- Closes the battery opening in a robot's connector panel and carries battery and circuit board on its inner side, so that both come out with it.
- Datum: the opening's centre. The opening is 150 x 70 mm in a 5 mm steel panel, with M4 threads at (±84, ±30).
- Circuit board: 70 x 50 mm, centred 30 mm to one side, on 7 mm spacers. Its M3 screws stand 60 x 40 apart.
- Battery clip: 54 x 56 mm, centred 44 mm to the other side, with two M3 screws 46 apart on the long centre line.
- The battery weighs 45 g. Nothing else loads the part.
- Dust outside; opened about once a year.
- 300 a year.

With so little load, thread depth sets the thickness. 3 mm of DC01 sheet gives the M3 screws six turns, so board and clip need no nuts.

The plate is 184 x 84 mm. It overlaps the opening by 17 mm at the ends, where the four M4 screws go, and by 7 mm along the sides. Corners have a 6 mm radius.

Board and clip sit side by side and end at least 4 mm inside the opening's edge, so the whole group passes through when the hatch is lifted off. The outline and the 4.5 mm screw holes are cut together; the six M3 threads are drilled and tapped in a jig. Zinc protects the plate.

CAD program (CadQuery, mm):

```python
"""Battery hatch."""

import cadquery as cq

CLEARANCE = {3: 3.4, 4: 4.5, 5: 5.5, 6: 6.6, 8: 9, 10: 11, 12: 13.5, 16: 17.5, 20: 22}  # ISO 273


def corners(x, y):
    return [(i * x, j * y) for i in (1, -1) for j in (1, -1)]


COVER_T = 3
HATCH_SCREWS = corners(84, 30)
BOARD_X = 30
BOARD_SCREWS = corners(30, 20)

BATTERY_X = -44
BATTERY_SCREWS = [(23, 0), (-23, 0)]

result = (
    cq.Workplane("XY")
    .box(184, 84, COVER_T, centered=(True, True, False))
    .edges("|Z")
    .fillet(6)
    .faces(">Z")
    .workplane(origin=(0, 0, COVER_T))
    .pushPoints(HATCH_SCREWS)
    .hole(CLEARANCE[4])
    .faces(">Z")
    .workplane(origin=(BOARD_X, 0, COVER_T))
    .pushPoints(BOARD_SCREWS)
    .hole(3)
    .faces(">Z")
    .workplane(origin=(BATTERY_X, 0, COVER_T))
    .pushPoints(BATTERY_SCREWS)
    .hole(3)
)
```
